The owner of a robotic mower sets its cutting height with this knob, with wet hands or gloves. It turns 270° and must show which of four heights is set.

Take the axis and the cover's flat top as datum. From below comes the adjuster's key: a 12 mm core with three splines, 3 mm wide and reaching 9 mm from the axis, at 0, 110 and 250°. These are its sizes at the top; downward it widens by 0.6° a side, to the stem that it stands on, 15.5 mm below the datum. The splines are full up to 1 mm above the datum, and a cone ends the key at 4.5 mm. The cover's hole round it is 27 mm across. A fixed ring holds the knob down. Its bore is 65 mm, its top is at 3.5 mm, and underneath it leaves a space 72 mm across up to 1.9 mm high. It has a mark for each height, 90° apart, and the key's spline at 0° points to the one that is set.

An angry user puts 5 N m on it at the end stop. Outdoors, full sun; 30,000 a year.

A gloved hand needs something to push against, so a bar 17 mm wide stands across a round body of 64 mm and rises 20.5 mm above the cover. One end has its corners cut off by 3 mm and carries a sunk arrow. I mould it in ASA for the sun, hollow from below so that the thick grip doesn't sink, with four cross ribs inside the bar.

A flange of 71 mm runs under the fixed ring, which also hides the parting line. The key's socket has walls that follow the splines, 2.2 mm thick at its mouth and 2.6 mm where they meet the body. Their uneven spacing lets the knob go on one way only, so the arrow can't be fitted wrong.

At 5 N m each spline carries 5/0.0075/3 = 222 N. The socket starts 10.5 mm below the cover, so it grips 11.5 mm of full spline, 3 mm high. That is 6.4 MPa, which ASA carries easily.

The model, in build123d:

```python
"""Dial knob. z is the knob's axis; the cover's flat top lies at z = 207.5 (INSERT_FLOOR)."""

import math
from build123d import *

DRAFT = 1
INSERT_FLOOR = 207.5
KNOB_R = 32
KNOB_SHOULDER = 216
KNOB_DOME = 219.5
KNOB_TOP = 228
GRIP_W = 17
GRIP_NOSE = 3
SPLINE_CORE, SPLINE_R, SPLINE_W, SPLINES, SOCKET_WALL = 12, 9, 3, (0, 110, 250), 2.5
SEAT_Z = 197


def tan(degrees):
    return math.tan(math.radians(degrees))


def peg(x, y, z0, z1, d, draft=DRAFT):
    """A round that is d across at z1 and widens toward z0."""
    base, plane = d / 2 + abs(z1 - z0) * tan(draft), Plane((x, y, z0), z_dir=(0, 0, 1 if z1 > z0 else -1))
    return Solid.make_cone(base, d / 2, abs(z1 - z0), plane) if draft else Solid.make_cylinder(d / 2, abs(z1 - z0), plane)


def outline(profile):
    """A polygon; a third number rounds that corner."""
    with BuildSketch() as shape:
        Polygon(*(corner[:2] for corner in profile), align=None)
        for x, y, radius in (corner for corner in profile if len(corner) > 2):
            fillet(shape.vertices().sort_by_distance((x, y, 0))[0], radius)
    return shape.sketch


def turned(*profile, angle=360):
    """A profile of (radius, z) revolved about z."""
    with BuildPart() as form:
        with BuildSketch(Plane.XZ):
            add(outline(profile))
        revolve(axis=Axis.Z, revolution_arc=angle)
    return form.part


def stack(*levels):
    """Flat outlines (z, points), joined by straight faces."""
    return Solid.make_loft([Wire.make_polygon([(*p, z) for p in points]) for z, points in levels], True)


def oblong(x0, x1, half):
    return [(x0, -half), (x1, -half), (x1, half), (x0, half)]


def splined(grow, z0, z1):
    """The dial's key: a core with three splines, spaced to go in one way only. It has its size at z1 and widens toward z0."""
    more = abs(z1 - z0) * tan(0.6)
    spline = stack(*((z, oblong(2, SPLINE_R + out, SPLINE_W / 2 + out)) for z, out in ((z0, grow + more), (z1, grow))))
    return peg(0, 0, z0, z1, SPLINE_CORE + 2 * grow, 0.6).fuse(*(spline.rotate(Axis.Z, angle) for angle in SPLINES))


flange, shoulder, dome = INSERT_FLOOR + 1.6, KNOB_SHOULDER, KNOB_DOME
pointed = lambda x0, x1, half: [(x0, -half), (x1 - GRIP_NOSE, -half), (x1, GRIP_NOSE - half), (x1, half - GRIP_NOSE), (x1 - GRIP_NOSE, half), (x0, half)]
grip = lambda t: stack(*((z - t * (z > dome), pointed(-KNOB_R + a + t, KNOB_R - a - t - b, GRIP_W / 2 - c - t))
                         for z, a, b, c in ((shoulder - 2 - t, 2, 0, -0.5), (KNOB_TOP - 2, 3, 0, 0), (KNOB_TOP, 6.5, 3, 1.2))))
hollow = turned((0, SEAT_Z - 2), (KNOB_R - 2, SEAT_Z - 2), (KNOB_R - 2.5, shoulder - 2.2), (KNOB_R - 5, shoulder - 1.7), (KNOB_R - 9, shoulder - 0.1), (GRIP_W / 2 + 3, dome - 2.6), (0, dome - 2.3)) + grip(2.8)
ribs = [stack((shoulder - 3, oblong(x - 0.6, x + 0.6, GRIP_W / 2 - 1)), (KNOB_TOP - 1.5, oblong(x - 0.8, x + 0.8, GRIP_W / 2 - 1))) for x in (-22, -16, 16, 22)]
with BuildPart() as knob:
    add(turned((0, INSERT_FLOOR + 0.1), (KNOB_R + 3.5, INSERT_FLOOR + 0.1), (KNOB_R + 3.45, flange), (KNOB_R, flange), (KNOB_R - 0.4, shoulder - 1), (KNOB_R - 1.5, shoulder), (KNOB_R - 5, shoulder + 0.6),
               (KNOB_R - 9, shoulder + 2.2), (GRIP_W / 2 + 3, dome - 0.3), (0, dome)))
    add(grip(0))
    add(hollow, mode=Mode.SUBTRACT)
    add(ribs)
    add((splined(SOCKET_WALL, KNOB_TOP, SEAT_Z) - splined(0, SEAT_Z - 1, KNOB_TOP + 1)) & hollow)  # the socket for the adjuster's key
    with BuildSketch(Plane.XY.offset(KNOB_TOP - 0.4)):  # the pointer
        Polygon((KNOB_R - 11, 0), (KNOB_R - 17, 5), (KNOB_R - 17, 2.2), (KNOB_R - 22, 2.2), (KNOB_R - 22, -2.2), (KNOB_R - 17, -2.2), (KNOB_R - 17, -5), align=None)
    extrude(amount=1, mode=Mode.SUBTRACT)

result = knob.part
```
